- Keeps a gripper's finger parallel as it opens: with a crank of equal length, it forms a parallelogram.
- Two pivots, 30 mm apart. Each is a steel journal of 4.56 mm diameter and 2.7 mm length between flat shoulders, and wants about 0.2 mm of end play.
- Taking the fixed pivot as datum and the shut position, the crank's arm runs parallel in the same plane. Its near edge is 5.5 mm from the line through the pivots. On the other side, the opposite finger's link has its pivots 10 mm away.
- Load: up to 355 N of tension, when one jaw is blocked at its tip and the servo stalls.
- Swings 60 degrees, unlubricated, indoors.
- 1,200 a year.

A closing gripper pulls on this link, so it can be slim: two eyes with a narrow shank between them. It is laser-cut from 2.5 mm 6061-T6, which leaves the wanted 0.2 mm on a 2.7 mm journal.

The eyes are 8 mm across. That leaves 1.5 mm to the crank's arm and 2 mm to the opposite link's eyes. Beside each hole, 8 - 4.6 = 3.4 mm of metal remains, and the shank is 3.5 mm wide, so both are about equally strong: 355 / (3.4 x 2.5) = 42 MPa. Radii of 2 mm join the shank to the eyes.

A laser-cut hole is too rough and tapered to run on. Both eyes are therefore reamed to 4.6 mm in a jig that also holds their 30 mm spacing. Any error there would tilt the jaw. The bearing pressure at full load is 355 / (4.56 x 2.5) = 31 MPa, and only at stall.

CAD program (CadQuery, mm):

```python
"""Guide link."""

import cadquery as cq

CLAW_T = 2.5
CRANK = 30
GUIDE_W = 3.5
EYE_R = 4
EYE_HOLE = 4.6

eyes = [(0, 0), (0, -CRANK)]

link = (
    cq.Workplane("XY")
    .center(0, -CRANK / 2)
    .rect(GUIDE_W, CRANK)
    .extrude(CLAW_T)
    .union(cq.Workplane("XY").pushPoints(eyes).circle(EYE_R).extrude(CLAW_T))
    .edges("|Z")
    .filter(lambda e: abs(abs(e.Center().x) - GUIDE_W / 2) < 1e-4)
    .fillet(2)
)
link = link.cut(
    cq.Workplane("XY").pushPoints(eyes).circle(EYE_HOLE / 2).extrude(CLAW_T)
)

result = link
```
